We need the grip of a grab handle that children hold while climbing onto a deck. It stands upright on a flat wooden face, which is your datum. Two steel feet lie on that face, 4 mm thick and 26 mm wide, and the grip rises from them at 87 mm above and below the handle's middle. The feet are somebody else's job; yours is everything between them.

A child's hand, gloved in winter, must close round it without scraping knuckles. A 50 kg child may hang from it, so take 500 N downward or straight out. It is outdoors in all weathers and has to be a bright colour. Yearly need: 12,000.

A small hand wants a thin, round grip, so I use steel tube, 19 mm across with a 1.2 mm wall. Its axis stands 80 mm off the wood, which leaves 70 mm behind the grip for a glove.

One length of tube with two bends makes the whole bow. The bend radius is 38 mm, twice the diameter, so that the thin wall doesn't buckle. The legs end square on the feet, where 3.5 mm of foot is left on each side for a weld.

Pulled down with 500 N, each leg takes 250 N over 76 mm, or 19 Nm. The tube's section modulus is 281 mm³, so the stress is 68 MPa. Straight out, the bar sees at most 500 x 174 / 4 = 22 Nm and 77 MPa. Mild steel S235 has ample margin. Powder coating goes on after welding, so it covers the joints too.

CAD program (OpenSCAD, mm):

```openscad
// Handle bow, drawn lying down: the wooden face is Z = 0, and X runs up the face from the handle's middle.

$fn = 96;

GRIP_D = 19;
GRIP_WALL = 1.2;
GRIP_SPAN = 174;
GRIP_OUT = 80;
GRIP_R = 38;
FOOT_T = 4;

eps = 0.01;

// Solid round bar along the bow's path; extend lengthens both feet downwards.
module bow(d, extend = 0) {
    for (side = [0, 1])
        mirror([side, 0, 0]) {
            // leg
            translate([GRIP_SPAN / 2, 0, FOOT_T - extend])
                cylinder(d = d, h = GRIP_OUT - GRIP_R - FOOT_T + extend + eps);

            // bend
            translate([GRIP_SPAN / 2 - GRIP_R, 0, GRIP_OUT - GRIP_R])
                rotate([90, 0, 0])
                    rotate_extrude(angle = 90)
                        translate([GRIP_R, 0])
                            circle(d = d);
        }

    // grip
    translate([0, 0, GRIP_OUT])
        rotate([0, 90, 0])
            cylinder(d = d, h = GRIP_SPAN - 2 * GRIP_R + 2 * eps, center = true);
}

difference() {
    bow(GRIP_D);
    bow(GRIP_D - 2 * GRIP_WALL, extend = 1);
}
```
